- Carries a welding-current brush behind a rotating table and keeps it insulated from the earthed head.
- Datum: x across the machine, y toward the table, whose back is at y 127.
- Clamp bolts: the table's slots take M12 bolts from below. Heads and washers hang 10 mm below its back and reach 132 mm from its axis; the panel's back face, on the spacers, is 128 mm from that axis.
- Earthed side: two 14 mm spacers at (2, 60) and (46, 60), with M6 screws and 12 mm washers.
- Live side: a brush holder at x 24 with M4 screws at y 36 and 54. It is 37 mm wide from y 70 to 105, with a 22 mm tail below.
- An M6 terminal for the weld cable at (-16, 93).
- As the brush wears, the holder must be able to move at least 15 mm toward the table.
- Brush force about 20 N; 120 A; spatter and dust.
- 1,000 a year.

This panel separates live brush gear from earthed screws, so it is made of insulating material: 6 mm G10 glass laminate, which is stiff and stands warmth from the terminal. The 20 N brush force hardly loads it.

Wear is taken up by two slots, 6.6 mm wide with 15 mm between end centres. At first the spacer screws sit at the ends nearest the table, so the panel can move the required 15 mm toward it. The panel's top edge starts at y 100 and then still clears the table by 12 mm. The clamp bolts set both sizes: a bolt head and washer at the outer end of a table slot need 10 mm. A top edge level with the holder's, at y 105, would leave them only 7 mm, and so would slots with 20 mm between end centres; they would then strike the panel as the table turns. The holder stands 5 mm above the panel's edge, but its back is 134 mm from the table's axis and passes 2 mm outside the bolts.

Between the earthed washers and the holder there is more than 4.5 mm of bare laminate.

The outline reaches from x -28 to 54 and carries the terminal on an arm at one side. It is routed, so the inside corner under that arm has a 4 mm radius. Plain drilled holes take the M4 screws (4.5 mm) and the terminal (6.6 mm).

CAD program (CadQuery, mm):

```python
"""Brush panel."""

import cadquery as cq

SPACERS = [(2, 60), (46, 60)]
PANEL_T, PANEL_SLOT, STUD_AT = 6, 15, (-16, 93)
PANEL = [(-28, 100), (-28, 74), (-7, 74), (-7, 40), (10, 24), (54, 24), (54, 100)]  # moved up, it clears the table's clamp bolts
BRUSH_X = 24
HOLDER_HOLES = (36, 54)

result = (
    cq.Workplane("XY")
    .polyline(PANEL)
    .close()
    .extrude(PANEL_T)
    .edges(cq.selectors.NearestToPointSelector((*PANEL[2], PANEL_T / 2)))
    .fillet(4)
    .faces(">Z")
    .workplane(origin=(0, 0, 0))
    .pushPoints([(x, z - PANEL_SLOT / 2) for x, z in SPACERS])  # the panel moves up as the brush wears
    .slot2D(PANEL_SLOT + 6.6, 6.6, 90)
    .cutThruAll()
    .faces(">Z")
    .workplane(origin=(0, 0, 0))
    .pushPoints([STUD_AT])
    .hole(2 * 3.3)
    .faces(">Z")
    .workplane(origin=(0, 0, 0))
    .pushPoints([(BRUSH_X, z) for z in HOLDER_HOLES])
    .hole(2 * 2.25)
)
```
